Please design a small float for the stern of an underwater vehicle, on its centreline. It should add at least 1.6 N of lift in sea water and stand 300 m of depth. We build 25 a year.

Measure X forward from the stern and Z up from the frame's lower edge. Above it is another foam float with a flat underside at Z 133.5, which covers X 24 to 109 near the centreline; yours hangs from that face. Below, a third float's top lies at Z 33. The frame's stern edge leans: it runs from X 39 at Z 0 to X 27 at Z 133.5, and nothing may stick out behind it. A cable passes at X 87. Thruster jets run fore and aft on both sides, from 35 mm off the centreline outwards.

Only a narrow slot is free here, between two jets and behind a cable, so the float is a plain block. It is 60 mm wide, which leaves 5 mm to each jet, and 41 mm long.

Its ends lean 5° with the frame's stern edge and stay just inside it. It reaches from Z 34 to the float above: 0.24 litres, and with foam of 250 kg/m³ a lift of 0.24 x 0.775 x 9.81 = 1.8 N. Density alone doesn't make it stand the depth: at 300 m the sea presses with 1025 x 9.81 x 300 = 3.0 MPa, so the foam must be a closed-cell grade rated for 300 m or more.

In water that lift presses it against its neighbour, and in air it weighs only 60 g. So the flat top is simply bonded, and there are no holes or inserts. It is routed from a slab with its edges rounded by 5 mm, then painted.

CAD program (CadQuery, mm):

```python
"""Keel float, drawn lying down: X is the brief's X, Y is the brief's Z, and Z runs across the vehicle from its centreline."""

import math
import cadquery as cq

BLACK_T = 15
STERN_RAKE = 5
FLOOR_Z = 11.5
STERN_Z = 199
FLOOR_TOP = FLOOR_Z + BLACK_T / 2
TRIM_EDGE = 5
STERN_FLOAT_T = 58
KEEL_X, KEEL_T = (28, 69), 60  # at its top
HEEL_T = 29
KEEL_TOP = STERN_Z - BLACK_T / 2 - STERN_FLOAT_T
HEEL_TOP = FLOOR_TOP - BLACK_T + HEEL_T


def sheet(outline, thickness, corner, edge):
    """A plate about Z = 0, its edges rounded on both faces."""
    return (
        outline.extrude(thickness / 2, both=True)
        .edges("|Z")
        .fillet(corner)
        .faces("|Z")
        .edges()
        .fillet(edge)
    )


def keel_outline():
    (x0, x1), low = KEEL_X, HEEL_TOP + 1
    rake = (KEEL_TOP - low) * math.tan(math.radians(STERN_RAKE))
    points = [(x0 + rake, low), (x1 + rake, low), (x1, KEEL_TOP), (x0, KEEL_TOP)]
    return cq.Workplane("XY").polyline(points).close()


result = sheet(keel_outline(), KEEL_T, TRIM_EDGE + 1, TRIM_EDGE)
```
